Two electronic units of an electric van hang between its chassis rails. A mechanic must be able to lower both together, from below, on one carrier.

Datum: x forward from the rear axle, y left from the van's middle.

- Rails: inner faces at y ±215, outer faces at ±255, undersides level
- Four M10 threads beside the rails, facing down and flush with their undersides, at x 90 and 320, y ±283
- Inverter, 3.6 kg: M5 screws at x 96 and 314, y 30 and 170
- Converter, 2.2 kg: M5 screws at x 96 and 314, y -170 and -70
- Both units stand upright on the carrier, with their nuts below it
- Rear axle's upper links: they cross below the carrier, 125 mm under the rails' undersides, from x 0, y ±140 to x 380, y ±60; the axle comes off before the carrier is lowered
- Shocks of 5 g; road spray
- 1,500 a year

A flat sheet does this job, since all four fixing threads and both units' feet can share one plane. It measures 270 by 600 by 3 mm, which leaves 17 mm beyond the outer bolts at each side.

The units weigh 5.8 kg. At 5 g each side carries 142 N, and the load sits about 173 mm in from the bolts, so the moment is 25 N m. The sheet's own 3.8 kg adds 13 N m. Across the 259 mm of sheet left beside the M5 holes, that makes 97 MPa, well within S235. At rest the sheet sags about 2 mm before counting the stiffness of the units' own cases, so I leave out flanges and bends.

The holes are 11 mm for the M10 screws and 5.5 mm for the M5. All are laser cut with the outline, and the corners have an 8 mm radius for the mechanic's hands. Powder coating keeps off the spray.

The part in CadQuery (millimetres):

```python
"""Inverter tray. Bolted under the rails, so that it comes down with its two units."""

import cadquery as cq

SIDES = (-1, 1)  # right, left
RAIL = (40, 80, 3)
RAIL_Z = 510
RAIL_UNDER = RAIL_Z - RAIL[1] / 2
INVERTER_TRAY = (70, 340)
INVERTER_MOUNTS = (90, 320)
MOUNT_Y = 283
TRAY_T = 3
UNITS = {"Inverter": ((205, 100, RAIL_UNDER), (200, 170, 72), 9), "Converter": ((205, -120, RAIL_UNDER), (200, 130, 60), 7)}


def grid(u, v, centre=(0, 0)):
    return [(centre[0] + i * u / 2, centre[1] + j * v / 2) for i in SIDES for j in SIDES]


def feet(name):
    """Where an electronic unit's four screws stand."""
    (x, y, _), (length, width, _), _ = UNITS[name]
    return grid(length + 18, width - 30, (x, y))


TRAY_BOLTS = [(x, side * MOUNT_Y) for x in INVERTER_MOUNTS for side in SIDES]

x0, x1 = INVERTER_TRAY

result = (
    cq.Workplane("XY")
    .center((x0 + x1) / 2, 0)
    .rect(x1 - x0, 2 * MOUNT_Y + 34)
    .extrude(TRAY_T)
    .edges("|Z")
    .fillet(8)
    .faces(">Z")
    .workplane(origin=(0, 0, 0))
    .pushPoints(feet("Inverter") + feet("Converter"))
    .hole(5.5)
    .faces(">Z")
    .workplane(origin=(0, 0, 0))
    .pushPoints(TRAY_BOLTS)
    .hole(11)
)
```
